On a cargo robot's deck, a bundle of camera and antenna cables crosses from a mast post to a plug. Boxes and straps lie right behind it. Keep them off. We need 40 a year of this, the left one.

Datum: middle of the deck's top; front is -x, left is -y; mm.

- The cables leave the post at x -490, y -531, 122 up, about 10 thick together, and drop to the plug at (-560, -354), which stands 40 high.
- The post's inner face is y -531, with a grommet 1.5 proud. It swings rearward about that same cable exit.
- A rail 176 high closes the front and the outer corner.
- M8 threads in the deck: (-440, -365), (-440, -495), (-560, -306).
- Cargo begins at x -420.

A loose box may lean on the top edge with 200 N. It must come off for work on the plug, and stand rain and sun.

Post and rail already shut two sides, so I need only a roof, a rear wall and an inner wall. One sheet of 5052-H32, 3 mm, laser cut and bent, gives all three with their feet.

The roof's underside is 143 above the deck, 16 mm over the cables. Its outer edge stops at y -527: 4 mm from the post and 2.5 from the grommet, so the post swings freely.

The rear wall takes the cargo. It is 189 mm wide, and 200 N at the top bends its foot with 200 x 143 = 28.6 N m. That is 28,600 / (189 x 3² / 6) = 101 MPa, below the alloy's yield of about 160, even without help from the inner wall.

The feet turn outward, so all three screws are reached from above with the guard in place. The rear foot ends at x -424, just ahead of the cargo. A small notch where the walls meet lets both be bent.

The part in build123d (millimetres):

```python
"""Left cable guard."""

import math
from build123d import *

CLEAR = {3: 3.4, 4: 4.5, 5: 5.5, 6: 6.6, 8: 9, 10: 11}
SHEET, SHEET_R = 3, 4
SHIELD_X, SHIELD_Y, SHIELD_H, SHIELD_FOOT, SHIELD_TAB = (-585, -462), (328, 527), 146, 34, 50  # the guards over the mast's cables
SHIELD_SCREW_OUT, SHIELD_SCREW_Y = 22, (365, 495)


def setback(angle, t=SHEET, r=SHEET_R):
    """From the outer corner of a bend back to where its radius starts."""
    return (r + t) * math.tan(math.radians(angle) / 2)


def bend(panel, at, heading, spans, angle, t=SHEET, r=SHEET_R):
    """Adds a bend to the sheet that stands on panel, along the line through at, and gives the plane of the flange that follows on its left. A positive angle folds up."""
    root = Plane(panel.from_local_coords(at), x_dir=panel.x_dir.rotate(Axis((0, 0, 0), panel.z_dir), heading), z_dir=panel.z_dir)
    axis = Axis(root.from_local_coords((0, 0, t + r if angle > 0 else -r)), root.x_dir * math.copysign(1, angle))
    for a, b in spans:
        edge = Face(Wire.make_polygon([root.from_local_coords(p) for p in ((a, 0, 0), (b, 0, 0), (b, 0, t), (a, 0, t))]))
        revolve(edge, axis, abs(angle))
    turn = Axis((0, 0, 0), axis.direction)
    return Plane(axis.position + (root.origin - axis.position).rotate(turn, abs(angle)), x_dir=root.x_dir, z_dir=root.z_dir.rotate(turn, abs(angle)))


def outline(corners, mode=Mode.ADD):
    """A polygon in the open sketch; a third number rounds that corner."""
    face = Face(Wire.make_polygon([c[:2] for c in corners]))
    for c in corners:
        if len(c) > 2 and c[2]:
            face = face.fillet_2d(c[2], [face.vertices().sort_by_distance(c[:2])[0]])
    add(face if face.normal_at().Z > 0 else -face, mode=mode)


def tab(a, b, length, r=0):
    outline([(a, 0), (b, 0), (b, length, r), (a, length, r)])


def holes(points, d):
    with Locations(*points):
        Circle(d / 2, mode=Mode.SUBTRACT)


B90 = setback(90)


def make_right_cable_guard():
    """Keeps the cargo off the mast's cables and their plug; the post and the rail close its other sides. z = 0 is under its roof."""
    (front, rear), (inner, outer) = SHIELD_X, SHIELD_Y
    wall = SHIELD_H - B90 - SHEET_R - SHEET
    walls = (((rear - B90, 0), -90, (-outer, -inner - B90 - SHEET), None, [-y for y in SHIELD_SCREW_Y]),
             ((0, inner + B90), 180, (B90 + SHEET - rear, -front), (-front - SHIELD_TAB, -front), [-front - SHIELD_TAB / 2]))
    with BuildPart() as guard:
        with BuildSketch():
            x, y = rear - B90, inner + B90
            outline([(front, y), (x - SHEET, y), (x - SHEET, y + SHEET), (x, y + SHEET), (x, outer), (front, outer, 10)])
        extrude(amount=SHEET)
        for at, heading, span, foot_span, screws in walls:
            panel = bend(Plane.XY, at, heading, [span], -90)
            with BuildSketch(panel):
                tab(*span, wall)
                if foot_span:
                    outline([(span[0], wall), (foot_span[0], wall), (foot_span[0], wall - SHEET), (span[0], wall - SHEET)], Mode.SUBTRACT)
            extrude(amount=SHEET)
            foot = bend(panel, (0, wall), 0, [foot_span or span], 90)
            with BuildSketch(foot):
                tab(*(foot_span or span), SHIELD_FOOT, 6)
                holes([(along, SHIELD_SCREW_OUT - SHEET_R) for along in screws], CLEAR[8])
            extrude(amount=SHEET)
    return guard.part


with BuildPart() as guard:
    add(make_right_cable_guard())
    mirror(about=Plane.XZ, mode=Mode.REPLACE)

result = guard.part
```
